- Last of three gears in a row that carry a robot wrist's twist drive sideways. It must turn as fast as the first, which has 28 teeth.
- Datum: the front face of the ball bearing behind it, 8 × 16 × 5 mm.
- The idler that drives it: module 1.25, 28 teeth, 20°, axis 35 mm away, teeth from 1 to 13.4 mm.
- Shaft: 8 mm with a 2 × 2 × 8 mm key, centred at 7 mm; a 10 mm shoulder stands at 12 mm.
- The gear must hold the bearing's inner ring and leave the outer one free.
- Round pocket of 42 mm; another shaft turns from 13.2 mm on.
- 0.68 N m at peak, 3,750 rpm, both ways, in grease.
- 400 a year.

Equal speed and 35 mm between axes give 28 teeth of module 1.25, 37.5 mm over the tips. That leaves just over 2 mm to the pocket's wall.

The tooth force is 0.68/0.0175 = 39 N, so strength doesn't set the width. I make the teeth 10 mm wide, from 2 to 12 mm, which stays within the idler's face and gives the 8 mm key its full length. The front lies on the shaft's shoulder.

Behind the teeth a hub, 12 mm across and 2 mm long, reaches the bearing. Its edge is chamfered, so an 11 mm face presses on the inner ring and the toothed part stays clear of the outer one.

At 3,750 rpm wear counts: 16MnCr5, hobbed, case-hardened and honed. The bore is a light press fit, since the gear goes on at the bench.

The part in CadQuery (millimetres):

```python
"""Stub gear. z = 0 is its front, on the shaft's shoulder; z runs back to the bearing's face at z = 12, the brief's datum."""

import math
import cadquery as cq


def polar(radius, angle):
    return (radius * math.cos(math.radians(angle)), radius * math.sin(math.radians(angle)))


def hub_bore(d):
    """A hub that is pressed on at the bench: N6."""
    return d - 0.012


LEAD_IN = 0.5
KEY_W = 2
module, teeth, width = 1.25, 28, 10
TRANSFER_FLOOR = 618
TRANSFER_X = 620
shaft_d, hub_d = 8, 12
length = width + TRANSFER_X - TRANSFER_FLOOR
keyway_top = shaft_d / 2 + 1

tip_r = module * (teeth + 2) / 2
hub_r = hub_d / 2
bore_r = hub_bore(shaft_d) / 2


def turned():
    """The blank, with a chamfer on each edge that stands out."""
    return (
        cq.Workplane("XZ")
        .polyline([
            (tip_r - LEAD_IN, 0),
            (tip_r, LEAD_IN),
            (tip_r, width - LEAD_IN),
            (tip_r - LEAD_IN, width),
            (hub_r, width),
            (hub_r, length - LEAD_IN),
            (hub_r - LEAD_IN, length),
            (bore_r + LEAD_IN, length),
            (bore_r, length - LEAD_IN),
            (bore_r, LEAD_IN),
            (bore_r + LEAD_IN, 0),
        ])
        .close()
        .revolve(360, (0, 0, 0), (0, 1, 0))
    )


def keyway():
    """A broached keyway toward +x (DIN 6885)."""
    return cq.Workplane("XY").box(keyway_top, KEY_W, length, centered=(False, True, False))


# What a tooth is thinned by.
backlash = 0.025 * module


def tooth_gaps():
    """What the hob leaves out of a blank: involute teeth of 20 degrees, the first on +x."""
    pitch_r = module * teeth / 2
    base, root, tip = pitch_r * math.cos(math.radians(20)), pitch_r - 1.25 * module, pitch_r + 1.3 * module

    def involute(r):
        a = math.acos(min(base / r, 1))
        return math.degrees(math.tan(a) - a)

    def half(r):
        return 90 / teeth + math.degrees(backlash / 2 / pitch_r) - involute(pitch_r) + involute(r)

    gap = (
        cq.Workplane("XY")
        .moveTo(*polar(root, -half(root)))
        .lineTo(*polar(base, -half(base)))
        .threePointArc(polar(pitch_r, -half(pitch_r)), polar(tip, -half(tip)))
        .lineTo(*polar(tip, half(tip)))
        .threePointArc(polar(pitch_r, half(pitch_r)), polar(base, half(base)))
        .lineTo(*polar(root, half(root)))
        .close()
        .extrude(width)
    )
    return cq.Workplane("XY").polarArray(0, 180 / teeth, 360, teeth).eachpoint(gap.val())


result = turned().cut(tooth_gaps()).cut(keyway())
```
